Needed: the root of a toy robot's upper arm, 100,000 a year. It turns with the shoulder's axle and carries the rest of the arm.

- Shoulder axle: along z through the origin, a cross 4.75 mm over the tips with 1.85 mm arms. It must drive the piece without slip, yet push in by hand with under 60 N.
- A second axle of that section crosses along y at x = 8 mm. Its other pieces grip it, so here it only passes.
- A kit pin along y at x = 16 mm (4.8 mm shank, 4.98 mm over the ribs, 5.3 mm over the lip at its end, 5.9 mm collar reaching to 3.2 mm from the centre) fixes an arm beam to one side.
- Neighbours stand 4.1 mm from the centre in y and z.
- The elbow's leg sweeps a circle of 12.25 mm radius about an axis along y at x = 32 mm.
- Swinging the arm by hand puts up to 0.034 N m through the shoulder axle.

One hole must grip an axle and two must cross it, so the piece is a short bar with a cross-shaped hole along z and two round holes along y. ABS, injection moulded; a slide from each side forms the round holes.

At its middle the cross hole measures 4.69 mm over two opposite tips and 4.83 mm over the other two. It can therefore spring oval, and the axle still goes in by hand. The flanks carry the torque: 34 N mm over four arms at about 1.65 mm radius is 5 N each. The hole is drafted from its middle, so only a band there bears: at 0.4 mm deep and 1.45 mm along the arm it sees about 9 MPa, and ABS yields near 40 MPa.

Both round holes are 4.9 mm. The one at 8 mm lets the 4.75 mm axle pass freely, and the one at 16 mm grips the pin by its ribs, while the pin's lip snaps into the counterbore on the far side.

The far end is rounded to 3.9 mm radius in the plane in which the elbow swings. It reaches x = 19.7 mm and just clears the leg's circle.

The part in FreeCAD (millimetres):

```python
"""Arm block."""

import FreeCAD as App
import Part
from FreeCAD import Vector
from math import radians, tan

PITCH = 8
WIDE = 7.4
THICK = 7.8
HOLE = 4.9
RECESS = 6.2  # counterbore that takes a pin's lip or collar
RECESS_DEEP = 0.8
AXLE = 4.75
AXLE_ARM = 1.85
AXLE_GRIP = 0.06  # interference of a drafted axle hole on two opposite tips of the axle
AXLE_PLAY = 0.08  # over the arms' flanks and the other two tips, so that the hole can spring oval
DRAFT = 0.7
X, Y, Z = Vector(1, 0, 0), Vector(0, 1, 0), Vector(0, 0, 1)
SLOPE = tan(radians(DRAFT))


def outline(points):
    """A polygon."""
    return Part.Face(Part.makePolygon([*points, points[0]]))


def turned(points, angle=360):
    """A solid of revolution about z from (radius, z) points; half a turn fills the -x side."""
    return outline([Vector(0, -r, z) for r, z in points]).revolve(Vector(0, 0, 0), -Z, angle)


def drafted_bar(half, end, high, x0, x1):
    """A bar along x, half wide to each side at z = 0 and end at z = +-high."""
    section = [(-end, -high), (end, -high), (half, 0), (end, high), (-end, high), (-half, 0)]
    return outline([Vector(x0, y, z) for y, z in section]).extrude(X * (x1 - x0))


def pin_hole():
    """A pin hole along z, drafted from its middle."""
    floor = THICK / 2 - RECESS_DEEP
    half = [(HOLE / 2 + floor * SLOPE, floor), (RECESS / 2, floor), (RECESS / 2 + SLOPE, floor + 1), (0, floor + 1)]
    return turned([(HOLE / 2, 0), *half, *[(r, -z) for r, z in half[::-1]]])


def cross_hole():
    """An axle hole along z, drafted from its middle: its two ends along x grip, and its flanks carry the torque."""
    high = THICK / 2 + 0.1
    wider = high * SLOPE
    half = (AXLE_ARM + AXLE_PLAY) / 2
    arms = []
    for d in (AXLE - AXLE_GRIP, AXLE + AXLE_PLAY):
        tips = turned([(0, -high), (d / 2 + wider, -high), (d / 2, 0), (d / 2 + wider, high), (0, high)])
        arms.append(tips.common(drafted_bar(half, half + wider, high, -PITCH, PITCH)))
    return arms[0].fuse(arms[1].rotated(Vector(0, 0, 0), Z, 90))


def beam():
    """An axle hole at the origin, then two pin holes from the side, and a nose rounded about the last."""
    nose = 2 * PITCH
    high = THICK / 2
    half = WIDE / 2
    end = half - high * SLOPE
    body = drafted_bar(half, end, high, 0, nose + WIDE)
    body = body.fuse(turned([(0, -high), (end, -high), (half, 0), (end, high), (0, high)], 180))

    # side view with the rounded nose
    middle = nose - (THICK - WIDE) / 2
    a = Vector(-PITCH, -PITCH, -high)
    b = Vector(middle, -PITCH, -high)
    c = Vector(middle, -PITCH, high)
    d = Vector(-PITCH, -PITCH, high)
    side = Part.Wire([
        Part.LineSegment(a, b).toShape(),
        Part.Arc(b, Vector(middle + high, -PITCH, 0), c).toShape(),
        Part.LineSegment(c, d).toShape(),
        Part.LineSegment(d, a).toShape(),
    ])
    body = body.common(Part.Face(side).extrude(Y * 2 * PITCH))

    side_hole = pin_hole().rotated(Vector(0, 0, 0), X, 90)
    for core in (cross_hole(), side_hole.translated(X * PITCH), side_hole.translated(X * nose)):
        body = body.cut(core)
    return body.removeSplitter()


result = beam()
Part.show(result)
```
